Behind the bearings of a rotating camera sits a small gear drive. We need the part that covers it, shuts in the rear bearing and carries motor, slip ring and circuit board.

Datum: the bearing housing's rear face, on the axis; lengths run rearward. The housing ends in a 57.95 mm spigot, 2.8 long, before a 62 mm shoulder, and has three M3 threads on a 25 mm radius. The bearing's outer ring is 37 mm across and ends at the datum.

The gear is 33 mm across its tips, and its clutch reaches back 8.5 mm. The motor's axis is 21 mm off centre. It has a 6 mm boss, two M2 threads 12 apart and an 11 mm pinion with a radial set screw. The slip ring's body is 12.4 mm, its M2 screws 19 apart. The board stands on two M3 spacers, 50 apart.

The surrounding tube is 68 mm inside. At the clutch's 0.9 N m the teeth push with 56 N. It runs dry, in nitrogen. 120 a year.

The mesh depends on the motor's distance from the gear, so the cup must centre itself on the housing. A 2.5 mm lip, bored to 58 mm, fits over the spigot with 0.05 mm of play. The screws alone would let the cup shift in their clearance holes.

I turn it from 6061, 62 mm across. The 34.5 mm bore clears the gear's tips by 0.75 mm, yet is smaller than the bearing's 37 mm ring, so the rim holds that ring in. The room is 9 mm deep, 0.5 more than the clutch needs, and ends in a 4 mm wall.

That wall carries the motor. Its two M2 screws sit in counterbores, clear of the pinion. An 18 mm slot runs from the bore out to the rim, giving room for the pinion and letting a key reach its set screw.

The slip ring passes through a 12.5 mm hole in the middle and is screwed on from behind, like the board's spacers.

The model, in build123d:

```python
"""Gear cup. Holds the bearings in their housing and carries roll motor, slip ring and board on its rear face, z = 0. z runs forward: the housing's rear face, the brief's datum, lies at z = 13."""

import functools
import math
from build123d import *

EDGE, FINE_EDGE = 0.5, 0.3  # lead-in chamfers
PITCH = {2: 0.4, 2.5: 0.45, 3: 0.5, 4: 0.7, 5: 0.8, 6: 1, 8: 1.25, 10: 1.5, 12: 1.5, 16: 1.5}
CLEAR = {2: 2.4, 2.5: 2.9, 3: 3.4, 4: 4.5, 5: 5.5, 6: 6.6}
COUNTERBORE = {2: 4.2, 2.5: 5.3, 3: 6, 4: 7.5}
DRILL_POINT = 140
FINE_M = 0.5
PINION_Z = 20
ROLL_GEAR_Z = 64
ROLL_MOTOR_Y = FINE_M * (PINION_Z + ROLL_GEAR_Z) / 2
CAMERA_MOTOR = dict(d=16, gearbox=28, motor=17, encoder=2, boss=6, shaft=3, flat=2.5, out=12, pcd=12, screws=2, thread=2, deep=4)
CUP_D = 62
CUP_L = 13
CUP_BORE = 34.5
CUP_PINION_W = 18
CUP_SCREW_R = 25
MOTOR_WALL = 4
MOTOR_SEAT = 1.8
CUP_SPIGOT_D, CUP_LIP = 58, 2.5  # the cup's lip centres it on the bearing housing
SLIP_RING_D = 12.4
SLIP_SCREW_R = 9.5


def half_section(*corners):
    """Half the section of a round piece about Z, from corners (diameter, z); a third number is that corner's chamfer."""
    spots, points = [Vector(c[0] / 2, c[1]) for c in corners], []
    for k, (corner, spot) in enumerate(zip(corners, spots)):
        beside = (spots[k - 1], spots[(k + 1) % len(spots)])
        points += [spot + (q - spot).normalized() * corner[2] for q in beside] if len(corner) > 2 else [spot]
    with BuildSketch(Plane.XZ) as section:
        Polygon(*points, align=None)
    return section.sketch


def point_of(d, angle=DRILL_POINT):
    return d / 2 / math.tan(math.radians(angle / 2))


@functools.cache
def bore(*steps, lead=0.0, pointed=False, angle=DRILL_POINT):
    """The room of a stepped hole that runs down from z = 0: steps (diameter, depth), with a lead-in and a drill's point if asked; a third number is that step's own lead-in."""
    corners, top = [(0, 0)], 0
    for d, depth, *own in steps:
        edge = own[0] if own else lead * (top == 0)
        corners += [(d + 2 * edge, -top), (d, -top - edge), (d, -depth)]
        top = depth
    with BuildPart() as room:
        revolve(half_section(*dict.fromkeys(corners), (0, -top - pointed * point_of(steps[-1][0], angle))), Axis.Z)
    return room.part


def tap_drill(d):
    return round(d - PITCH[d], 2)


def drilled_depth(d, depth):
    return depth + math.ceil(4 * PITCH[d]) / 2


def tapped(d, depth):
    return bore((d, depth), (tap_drill(d), drilled_depth(d, depth)), pointed=True)


def counterbored(d, thickness, seat):
    return bore((COUNTERBORE[d], thickness - seat), (CLEAR[d], thickness))


def facing(at, way, x_way=None):
    """A place whose z points along way."""
    return Plane(origin=at, z_dir=way, x_dir=x_way).location


def circle_of(d, count, start=0.0):
    return [polar(d / 2, start + k * 360 / count) for k in range(count)]


def motor_screws(motor):
    return circle_of(motor["pcd"], motor["screws"], 45 * (motor["screws"] == 4))


CUP_SCREWS, CUP_STANDOFFS, SLIP_SCREWS = circle_of(2 * CUP_SCREW_R, 3, 30), circle_of(2 * CUP_SCREW_R, 2), circle_of(2 * SLIP_SCREW_R, 2)

with BuildPart() as cup:
    revolve(half_section((SLIP_RING_D + 0.1, 0), (CUP_D, 0, EDGE), (CUP_D, CUP_L + CUP_LIP, FINE_EDGE), (CUP_SPIGOT_D, CUP_L + CUP_LIP, FINE_EDGE), (CUP_SPIGOT_D, CUP_L),
                         (CUP_BORE, CUP_L), (CUP_BORE, MOTOR_WALL), (SLIP_RING_D + 0.1, MOTOR_WALL)), Axis.Z)
    with Locations((0, 0, MOTOR_WALL)):  # open to the rim, for the key to reach the pinion's screw
        Box(CUP_PINION_W, CUP_D, CUP_L, align=(Align.CENTER, Align.MIN, Align.MIN), mode=Mode.SUBTRACT)
    with Locations((0, ROLL_MOTOR_Y, MOTOR_WALL)):
        add(bore((CAMERA_MOTOR["boss"] + 0.1, MOTOR_WALL)), mode=Mode.SUBTRACT)
        with Locations(*motor_screws(CAMERA_MOTOR)):
            add(counterbored(2, MOTOR_WALL, MOTOR_SEAT), mode=Mode.SUBTRACT)
    with Locations(*[(x, y, CUP_L) for x, y in CUP_SCREWS]):
        add(bore((CLEAR[3], CUP_L)), mode=Mode.SUBTRACT)
    with Locations(*[facing((x, y, 0), (0, 0, -1)) for x, y in CUP_STANDOFFS]):
        add(tapped(3, 7), mode=Mode.SUBTRACT)
    with Locations(*[(x, y, MOTOR_WALL) for x, y in SLIP_SCREWS]):
        add(bore((2, MOTOR_WALL)), mode=Mode.SUBTRACT)

result = cup.part
```
